Two laminate plates in a small quadcopter are held 8 mm apart by four spacers. Each spacer stands inside a soft plastic collar.

- From the lower end face: lower plate at 0, upper plate at 8 mm. Both plates have 2.2 mm holes.
- An M2 screw enters each end, 3 mm deep from below and 3.5 mm from above. Each is tightened to 0.15 N m, which pulls with about 375 N.
- Pressure on the laminates: no more than 150 MPa.
- The collar's bore is 3.4 mm. It can stretch to 3.8 mm, and must keep the spacer from turning while the screws are driven.
- Every gram counts in the air. Used outdoors.
- 20,000 a year.

The pressure on the laminate sets the diameter. At 3.6 mm with 0.3 mm end chamfers, each face bears on a ring from 2.2 to 3.0 mm, or 3.3 mm². The screw's 375 N then gives 115 MPa. A 3.2 mm spacer with the same chamfers would press with about 250.

The same 3.6 mm stretches the collar's 3.4 mm bore by 0.2 mm, and a straight knurl on the outside bites into it to stop the turning.

I turn it from 7075-T6 bar, which takes a sound M2 thread. Four weigh 0.6 g, where steel would weigh 1.8. The thread runs right through, so either end can go up. The two screws fill 6.5 of the 8 mm and never meet. The chamfers also lead it into the collar. Anodising protects it outdoors.

CAD program (CadQuery, mm):

```python
"""Post."""

import cadquery as cq

M2 = 2.0
POST_D, POST_H, POST_CHAMFER = 3.6, 8, 0.3  # knurled aluminium cores of the soft plastic collars

result = (
    cq.Workplane("XY")
    .circle(POST_D / 2)
    .extrude(POST_H)  # straight knurl
    .edges("%CIRCLE")
    .chamfer(POST_CHAMFER)
    .faces(">Z")
    .workplane()
    .hole(M2)  # tapped M2 right through
)
```
